- Takes the charging current of a robot mower when its nose meets the dock: 28 V, up to 6 A.
- Origin: the middle of the contact's front face; x across, y up, z into the mower.
- In front: a plastic holder with a window of about 40 × 21 mm, centred within 0.5 mm. A sprung finger, 8 mm wide, presses anywhere in it.
- Holder screws, 2.9 mm, driven from behind: x 0, y ±16.5.
- Lead: a standard 6.3 × 0.8 mm push-on terminal, fitted from behind, below the plate.
- The second contact lies 52 mm beside it and must not touch.
- Wet grass, rain and fertiliser; thousands of dockings.
- Two per mower: 100,000 a year.

Six amps are little for the metal and a lot for a dirty surface, so the finish matters more than the section. The contact is brass, stamped on a progressive die and nickel plated against wet grass.

The sheet is 0.8 mm because the push-on terminal asks for it; the tab is then part of the same piece, with no rivet or solder joint. It carries 6 A in 6.3 × 0.8 = 5 mm², 1.2 A/mm², and beside its hole in (6.3 − 1.8) × 0.8 = 3.6 mm², 1.7 A/mm². The terminal latches in this hole, 1.8 mm wide and 4.5 mm from the tip, and bevels round the tip, 0.7 mm long and 0.2 mm deep, lead it on. On a plain strip the terminal would start hard and could shake off.

The plate is 46 × 42 mm. It covers the window with more than 2 mm to spare at each side, and leaves 6 mm to its neighbour. In height it reaches far enough past the window to hold both screws, 4.5 mm from the edges. The tab leaves the lower edge, turns back with a 1 mm inside radius and ends 12 mm behind the front face.

The model, in CadQuery:

```python
"""Charging contact. A plate with a 6.3 x 0.8 flat tab to DIN 46244, bent back from its lower edge. Drawn with x pointing down, y across and z into the mower."""

import cadquery as cq

SMALL_CLEAR = 3.3
CONTACT = (46, 42)
CONTACT_T = 0.8
CONTACT_PITCH = 33
CONTACT_TAB = (6.3, 3, 12, 1)  # width, how far out and how high it stands, and its bend
TAB_HOLE = (1.8, 4.5)  # the terminal latches in it: diameter, and distance from the tip
TAB_BEVEL = (0.7, 0.2)  # round the tip: length and depth

(w, h), (tab, out, high, r) = CONTACT, CONTACT_TAB
x = h / 2 + out  # the tab's inner face
shoulder = high - TAB_BEVEL[0]

plate = (
    cq.Workplane("XY")
    .box(h, w, CONTACT_T, centered=(True, True, False))
    .edges("|Z")
    .fillet(3)
    .faces(">Z")
    .workplane(origin=(0, 0, 0))
    .rarray(CONTACT_PITCH, 1, 2, 1)
    .hole(SMALL_CLEAR)
)

bent_tab = (
    cq.Workplane("XZ")
    .moveTo(h / 2 - 1, 0)
    .lineTo(x - r, 0)
    .tangentArcPoint((x + CONTACT_T, r + CONTACT_T), relative=False)
    .lineTo(x + CONTACT_T, shoulder)
    .lineTo(x, shoulder)
    .lineTo(x, r + CONTACT_T)
    .tangentArcPoint((x - r, CONTACT_T), relative=False)
    .lineTo(h / 2 - 1, CONTACT_T)
    .close()
    .extrude(tab / 2, both=True)
)

# the bevelled tip
tip = (
    cq.Workplane("XY", origin=(x + CONTACT_T / 2, 0, shoulder))
    .rect(CONTACT_T, tab)
    .workplane(offset=TAB_BEVEL[0])
    .rect(CONTACT_T - 2 * TAB_BEVEL[1], tab - 2 * TAB_BEVEL[1])
    .loft(ruled=True)
)

latch_hole = (
    cq.Workplane("YZ", origin=(x, 0, high - TAB_HOLE[1]))
    .circle(TAB_HOLE[0] / 2)
    .extrude(2, both=True)
)

result = plate.union(bent_tab).union(tip).cut(latch_hole)
```
